Between the two bends of a hollow wrist, a short tube has to carry the last axis's motion from one bevel gear to another, with paint hoses passing through it. The datum is the first bend's centre; the second lies 132 mm on.

The bevels have 62 mm bores and 4 x 4 x 10 keys, centred at 32 and 100 mm. They sit at 25 to 38 mm and at 94 to 107 mm, and the tube's ends stop against their inner lips. Two bearings, 65 x 85 x 10, carry the tube at 50.5 to 60.5 and at 70 to 80 mm. A fixed sleeve of 53.5 mm enters each end by 10 mm, and its O-ring needs a smooth 54 mm bore to run on.

Torque peaks at 70 Nm either way, at 600°/s. There is grease outside the tube, and none may get to the hoses. Quantity: 150 a year.

The O-rings fix the bore at 54 mm and the bevels fix the seats at 62 mm, which leaves a wall of 4 mm. That is ample: 70 Nm makes only about 3.5 MPa of shear in the plain ring. C45 is chosen because its seats can be turned and ground true, and because it takes a press fit.

The tube is 82 mm long. A 70 mm shoulder, 9.5 mm wide, stands between the bearings, and each inner ring is pressed against it from its own end. The journals are 65.02 mm and the gear seats 62.05 mm, so the bearings pass the gear seats freely.

The bevels' 0.05 mm press gives roughly 15 MPa, which at a friction of 0.12 holds about 140 Nm, twice the peak. The keys set the two gears' angle. Their slots leave 1.5 mm of wall over the bore, the thinnest place of the tube. The bore's ends are chamfered to let the O-rings in.

CAD program (FreeCAD, mm):

```python
"""Middle tube."""

import FreeCAD as App
import Part
from FreeCAD import Vector

WRIST_LINK = 132
TIGHT = 0.05
SNUG = 0.02
LEAD_IN = 0.5
INNER_BEARING = (65, 85, 10)
BORE = 54
BEVEL_SEAT, BEVEL_SEAT_FROM, BEVEL_BACK = 62, 25, 38  # lengths from the cone's apex
BEVEL_KEY = (4, 10)
BEVEL_KEY_IN = 6
TO_PLUS_X = App.Rotation(Vector(0, 1, 0), 90)


def section(points):
    """The half section (radius, z) of a turned piece. A third number chamfers its corner."""
    outline = []
    for before, at, after in zip([points[-1], *points], points, [*points[1:], points[0]]):
        p = Vector(at[0], 0, at[1])
        if len(at) > 2:
            u = (Vector(before[0], 0, before[1]) - p).normalize()
            v = (Vector(after[0], 0, after[1]) - p).normalize()
            outline += [p + u * at[2], p + v * at[2]]
        else:
            outline.append(p)
    return Part.Face(Part.makePolygon([*outline, outline[0]]))


def key_depths(width):
    """Keyway depths in shaft and hub, DIN 6885."""
    return {2: (1.2, 1), 4: (2.5, 1.8), 5: (3, 2.3), 6: (3.5, 2.8)}[width]


def key_place(shaft_d, width, z):
    """The middle of a keyway's floor, on the +x side of a shaft."""
    return App.Placement(Vector(shaft_d / 2 - key_depths(width)[0], 0, z), TO_PLUS_X)


def journal_r(bearing):
    """A bearing is (bore, outside, width)."""
    return (bearing[0] + SNUG) / 2


MIDDLE_BEARINGS = (50.5, 70)


def bevel_keyway(toward=1, apex=0):
    """toward: 1 if the gear's teeth face +z."""
    return BEVEL_SEAT, BEVEL_KEY, apex - toward * (BEVEL_BACK - BEVEL_KEY_IN)


KEYWAYS = [bevel_keyway(-1), bevel_keyway(1, WRIST_LINK)]


def middle_tube_section():
    z0, step0 = BEVEL_SEAT_FROM, BEVEL_BACK + 0.5
    step1, z1 = WRIST_LINK - step0, WRIST_LINK - z0
    seat, journal = (BEVEL_SEAT + TIGHT) / 2, journal_r(INNER_BEARING)
    a, b = MIDDLE_BEARINGS[0] + INNER_BEARING[2], MIDDLE_BEARINGS[1]
    return [(BORE / 2, z0, LEAD_IN), (seat, z0, LEAD_IN), (seat, step0), (journal, step0, LEAD_IN),
            (journal, a), (journal + 2.5, a), (journal + 2.5, b), (journal, b),
            (journal, step1, LEAD_IN), (seat, step1), (seat, z1, LEAD_IN), (BORE / 2, z1, LEAD_IN)]


def make_key(width, length):
    r = width / 2
    x = length / 2 - r
    wire = Part.Wire([
        Part.LineSegment(Vector(-x, -r, 0), Vector(x, -r, 0)).toShape(),
        Part.Arc(Vector(x, -r, 0), Vector(x + r, 0, 0), Vector(x, r, 0)).toShape(),
        Part.LineSegment(Vector(x, r, 0), Vector(-x, r, 0)).toShape(),
        Part.Arc(Vector(-x, r, 0), Vector(-x - r, 0, 0), Vector(-x, -r, 0)).toShape(),
    ])
    return Part.Face(wire).extrude(Vector(0, 0, width))


tube = section(middle_tube_section()).revolve(Vector(0, 0, 0), Vector(0, 0, 1), 360)
for shaft_d, key, z in KEYWAYS:
    tube = tube.cut(make_key(*key).transformed(key_place(shaft_d, key[0], z).toMatrix()))

result = tube
Part.show(result)
```
